The single door to a kiosk's high-voltage cell needs a sill across the foot of its 830 mm doorway. The sill closes the gap under the door and holds the foot of the door's stay.

Measure from the floor, the wall's outer face and the doorway's middle. The door's sponge seal presses on the plane of the wall's face, 18 to 32 mm above the floor. The jambs at both ends are 60 mm deep, and the floor plate runs through underneath without a hole. The sill is welded to that plate.

The stay is a 16 mm rod. Its upright leg turns 250 mm from the middle, toward the hinges, and 26 mm inward; its arm is 397 mm long. When 400 N push the open door's edge, 890 mm from the hinge axis, the stay pulls 128 mm from that axis: 400 x 890 / 128 = 2.8 kN, acting 92 mm above the floor. Outdoors, IP33. 120 a year.

Two jobs set the section: a flat face for the seal and an upright bearing for the stay. A 40 x 40 x 4 mm channel in S235 gives both, sawn to 830 mm and drilled once.

Its web stands flush with the wall's face. Being 40 mm high, it takes the whole seal, which lies 18 to 32 mm up. The flanges point inward, and one 16.5 mm hole passes through both, so the stay's leg is held at two levels and stands on the floor plate.

The second flange matters. With 0.5 mm of play over 40 mm of height, the end of the 397 mm arm sags by about 5 mm. In a single 4 mm plate it could sag by 50.

The pull acts about 90 mm above the lower flange, and the flanges are 36 mm apart. The upper one therefore takes 2.8 x 90 / 36 = 7 kN. On 16 x 4 mm of bearing that is 110 MPa, under half the steel's yield.

CAD program (CadQuery, mm):

```python
"""Entry sill.

x runs from the doorway's middle, with the hinges toward -x, and y inward from the wall's face.
z = 0 is at half the sill's height, 20 mm above the floor.
"""

import cadquery as cq

SILL_H = 40
SILL = (SILL_H, 40, 4)
ENTRY_W = 830  # doorway of the HV cell
SILL_LINE = 26  # the stay's hole, from the wall's face
WIDE_LEAF = 880
HINGE_OFF = 10
STAY_FOOT = 200  # from the hinge line: 400 N on the open leaf's edge pull the stay with 2.8 kN
STAY_HOLE = 16.5
ABOVE = (True, False, True)

back, flange, wall = SILL

# a channel along x, flanges toward +y
result = (
    cq.Workplane("XY")
    .box(ENTRY_W, flange, back, centered=ABOVE)
    .cut(
        cq.Workplane("XY", origin=(0, wall, 0))
        .box(ENTRY_W, flange, back - 2 * wall, centered=ABOVE)
    )
    .faces(">Z")
    .workplane(origin=(STAY_FOOT - WIDE_LEAF / 2 - HINGE_OFF, SILL_LINE, 0))
    .hole(STAY_HOLE)
)
```
